- Takes the play out of the last mesh of a robot's wrist: a loose gear beside the output wheel, turned by springs against the pinion's other flanks.
- Heights from the gear room's floor. The output wheel (90 teeth, module 1, 12 mm wide) has its face at 4, and a 43.97 mm spigot below it down to 0.
- The 18-tooth pinion has teeth from 1 to 16.5.
- At height 0 lies a bearing. Its inner ring, up to 52 mm across, turns with the wheel; the ring outside it stands still.
- Five springs in the wheel push on 4 mm pins on a 64 mm circle, 64 N each.
- For assembly, a 4 mm pin must lock both gears with the springs wound.
- The wheel's teeth carry up to 1,220 N.
- No tooth grinding at this shop. 1,500 a year.

The springs give 5 × 64 N × 32 mm = 10 N m, or about 230 N at the teeth. Three millimetres of width carry that at 76 N a millimetre, less than the 102 the wheel bears at its peak. So the gear is a 3 mm disc with the wheel's 90 teeth, hobbed in 16MnCr5 and case hardened.

It must turn freely but not wander. The 44 mm bore runs on the spigot with 0.03 mm play. A low collar, 50 mm across, ends 0.2 mm above the bearing. It stays inside the 52 mm inner ring, so it can only touch metal that turns with it.

Five 4 mm holes take the spring pins. They are set 0.15° round from the wheel's slots, which is the angle the gear has turned once the play is taken up. A sixth hole, on 30 mm radius, takes the locking pin.

Bore and faces are ground. The teeth stay as hobbed, 0.08 mm thin.

The model, in CadQuery:

```python
"""J5 scissor gear. The gear room's floor, from which the brief gives heights, is at z = 75 here."""

import math
import cadquery as cq

LEAD_IN = 0.5
BACKLASH, QUENCH_ALLOWANCE = 0.03, 0.0006

SCISSOR_SPRINGS = 5
SCISSOR_PIN = 4
SCISSOR_FLOAT = 0.2
TWIN_WIDE = 3
MODULE = 1
J5_OUTPUT_TEETH, J5_PINION_TEETH = 90, 18
SPRING_CIRCLE = 64
GEAR_FLOOR = 75

start = GEAR_FLOOR + SCISSOR_FLOAT
end = 79
shoulder = end - TWIN_WIDE
hub, bore = 50 / 2, 44 / 2
outside = MODULE * (J5_OUTPUT_TEETH + 2) / 2


def polar(radius, angle):
    return radius * math.cos(math.radians(angle)), radius * math.sin(math.radians(angle))


def backlash(teeth):
    return round(BACKLASH + QUENCH_ALLOWANCE * MODULE * teeth, 2)


def hob(teeth):
    """The outline of 20 degree involute teeth, extruded past both ends of the blank; one tooth stands on +x."""
    pitch = MODULE * teeth / 2
    base, root, tip = pitch * math.cos(math.radians(20)), pitch - 1.25 * MODULE, pitch + 1.1 * MODULE
    middle = (2 * root + tip) / 3 + 0.2 * MODULE

    def involute(a):
        return math.tan(a) - a

    def half(r):
        return math.degrees(
            (math.pi * MODULE / 2 - backlash(teeth)) / (2 * pitch)
            + involute(math.radians(20))
            - involute(math.acos(base / r))
        )

    outline = cq.Workplane("XY", origin=(0, 0, GEAR_FLOOR)).moveTo(*polar(root, -half(root)))
    for k in range(teeth):
        at = 360 * k / teeth
        if k:
            outline = outline.lineTo(*polar(root, at - half(root)))
        outline = (
            outline
            .threePointArc(polar(middle, at - half(middle)), polar(tip, at - half(tip)))
            .lineTo(*polar(tip, at + half(tip)))
            .threePointArc(polar(middle, at + half(middle)), polar(root, at + half(root)))
        )
    return outline.close().extrude(end - GEAR_FLOOR + 1)


# The angle by which the springs have turned the twin
lead = math.degrees(2 * (backlash(J5_OUTPUT_TEETH) + backlash(J5_PINION_TEETH)) / (MODULE * J5_OUTPUT_TEETH))

# The turned blank as (radius, z), with a lead-in on each edge that has room for one
blank = (
    cq.Workplane("XZ")
    .polyline([
        (bore + LEAD_IN, start),
        (hub, start),
        (hub, shoulder),
        (outside - LEAD_IN, shoulder),
        (outside, shoulder + LEAD_IN),
        (outside, end - LEAD_IN),
        (outside - LEAD_IN, end),
        (bore + LEAD_IN, end),
        (bore, end - LEAD_IN),
        (bore, start + LEAD_IN),
    ])
    .close()
    .revolve(360, (0, 0), (0, 1))
)

# Spring pins, and the hole for a pin that holds the springs wound until the pinion is in mesh
part = (
    blank
    .copyWorkplane(cq.Workplane("XY", origin=(0, 0, end)))
    .polarArray(SPRING_CIRCLE / 2, lead, 360, SCISSOR_SPRINGS)
    .hole(SCISSOR_PIN)
    .copyWorkplane(cq.Workplane("XY", origin=(0, 0, end)))
    .pushPoints([polar(SPRING_CIRCLE / 2 - 2, -26)])
    .hole(4)
)

result = part.intersect(hob(J5_OUTPUT_TEETH))
```
